A fingertip at the tail of a mini quadcopter works its power switch through this piece. With y in mm from the aircraft's middle toward the tail and heights from the board's top, the switch's case ends at y 18.0, and its lever, 1.3 wide and between 0.28 and 1.12 high, reaches y 19.5 and travels 1.5 sideways; the shell's ribs start at y 19.3 with an opening 4.8 wide and 1.6 high, centred on that travel, which runs out through the tail's face, there at about y 21.5 at the board's top and 21.0 at the opening's top. The piece must follow the lever without slack and stay captive, it carries only finger force, and 200,000 are made a year.

It slides between a board and a shell for the life of the aircraft, so I choose nylon, injection moulded and parted at half height. A thickness of 1.5 leaves 0.1 in the opening's height.

A fork 1.36 wide takes the 1.3 lever with 0.03 on each side, so little of the 1.5 travel is lost. Its floor is at y 19.85, 0.35 behind the lever's end, while the wings stand 0.25 off the switch's case: a push on the stem ends on the case, with 0.1 still free at the lever. With a floor right on the lever's end, at y 19.5, the push would go into the lever, and a switch that sits more than 0.1 too far back would jam the piece against the ribs; the deeper fork allows 0.35, the wings' whole play between case and ribs. The stem is 3.0 wide: 3.0 + 1.5 leaves 0.15 on each side in the 4.8 opening, and the switch itself ends the travel.

Wings 6.4 across lie between the switch's case and the shell's ribs and keep the slider in. At either end of travel one of them still reaches about 1.5 past the opening's edge. The gate is on a wing, out of sight.

The stem ends at y 24, about 2.5 beyond the tail's face at its underside and 3 at its top, with a small hollow for the fingertip.

The model, in CadQuery:

```python
"""Switch slider."""

import cadquery as cq

PLAY = 0.1  # between mouldings, on each side
HOLD_Y = 19.3
LEVER_W, LEVER_L = 1.3, 1.5
SLIDER_W, SLIDER_WINGS, SLIDER_H, SLIDER_Y = 3.0, 6.4, 1.5, (18.25, 24.0)

(front, rear), fork = SLIDER_Y, LEVER_W / 2 + 0.03
base = cq.Workplane("XY", origin=(0, front, 0))
centered = (True, False, False)

wings = base.box(SLIDER_WINGS, HOLD_Y - PLAY - front, SLIDER_H, centered=centered)  # the wings run behind the shell's ribs
slot = base.box(2 * fork, LEVER_L + PLAY, SLIDER_H, centered=centered)  # deeper than the lever is long: the wings meet the switch's case first
hollow = cq.Workplane("XY", origin=(0, rear + 0.25, 0)).circle(0.55).extrude(SLIDER_H)  # hollow for the fingertip

slider = (
    base.box(SLIDER_W, rear - front, SLIDER_H, centered=centered)
    .edges("|Z and >Y")
    .fillet(0.5)
    .union(wings)
    .cut(slot)
    .cut(hollow)
)

result = slider
```
